The cabinet's two cables plug in at the rear of the robot arm's earthed iron foot. This part closes the wiring window there and carries both sockets. Datum is the window's centre: the opening is 124 mm wide and 74 mm high, in a flat machined face 153 mm wide that runs 65 mm up and 85 mm down.

The power socket carries 200 V. It has a 57.2 mm square flange, a 47.6 mm body that reaches 12.7 mm behind it, and holes for four M4 screws on a 44.45 mm square. The signal socket has a 50.8 mm flange, a 41.3 mm body and holes for four M3 screws on a 39.7 mm square. Each must come off from outside, without a hand behind it. Plugs are screwed on by hand and get pulled at in a dusty shop. We need 400 a year.

A flat closure with two round openings is a laser job, so I take 3 mm steel sheet, DC01, and powder-coat it against the shop air. At 152 × 110 mm it laps the window by 14 mm at the sides and 18 mm above and below.

The sockets sit 37 mm to each side of the centre. Both bodies then stay inside the window, and their flanges are 20 mm apart. The openings are 48.3 and 42 mm, which leaves 0.35 mm round each body.

Nuts would need a hand behind the plate, so the sockets' screws go into threads in the plate itself. Its 3 mm hold four turns of M4 and six of M3.

Six M5 screws fix it to the foot: four at the corners of a 136 × 94 mm pattern and one each at the middle of the long edges, where pulling a plug would otherwise lift the sheet.

Powder insulates: with it under all six screws nothing would earth the plate, and a loose 200 V wire behind it would make it live under the hand that screws a plug on. So I have a spot 12 mm across masked from the powder on the outside, round the lower corner hole beside the power socket. It takes a 10 mm toothed washer under that M5 screw, which goes into the foot without thread-locking compound. A dab of paint over the tightened screw and the spot keeps rust out. The sockets' threads are tapped after coating, and one screw of each socket also gets a toothed washer, which bites through the shell's paint, and no compound, so that it earths the shell too.

CAD program (FreeCAD, mm):

```python
"""Base plate."""

import FreeCAD as App
import Part
from FreeCAD import Vector

CLEAR = {3: 3.4, 4: 4.5, 5: 5.5, 6: 6.6, 8: 9, 10: 11}


def span(x0, x1, y0, y1):
    return [(x0, y0), (x1, y0), (x1, y1), (x0, y1)]


def grid(width, height):
    return span(-width / 2, width / 2, -height / 2, height / 2)


BASE_PLATE = (152, 110, 3)
BASE_PLATE_HOLES = grid(136, 94) + [(0, -47), (0, 47)]  # round the first, 12 mm stay free of powder on the outside, for the toothed washer that earths the plate
# MS3102 box-mount receptacles; their shells differ, so neither cabinet cable fits the other's
POWER_SHELL = {"at": (-37, 0), "holes": 44.45, "screw": 4, "back": 47.6}  # shell 32
SIGNAL_SHELL = {"at": (37, 0), "holes": 39.7, "screw": 3, "back": 41.3}  # shell 28
SHELLS = (POWER_SHELL, SIGNAL_SHELL)
SOCKET_TAPS = [([(s["at"][0] + u, s["at"][1] + v) for u, v in grid(s["holes"], s["holes"])], s["screw"]) for s in SHELLS]  # tapped after coating, so that a screw earths each shell


def holes(part, points, d, z=0, depth=400):
    """Plain holes along z, centred on that height, in the part that is being built."""
    return part.cut([Part.makeCylinder(d / 2, depth, Vector(x, y, z - depth / 2)) for x, y in points])


def plate(width, height, radius, thick, *patterns):
    """A flat plate with patterns of (points, diameter)."""
    sheet = Part.makeBox(width, height, thick, Vector(-width / 2, -height / 2, 0))
    sheet = sheet.makeFillet(radius, [e for e in sheet.Edges if e.BoundBox.ZLength > thick / 2])
    for at, d in patterns:
        sheet = holes(sheet, at, d)
    return sheet


result = plate(*BASE_PLATE[:2], 6, BASE_PLATE[2], (BASE_PLATE_HOLES, CLEAR[5]), *[([shell["at"]], shell["back"] + 0.7) for shell in SHELLS], *SOCKET_TAPS)
Part.show(result)
```
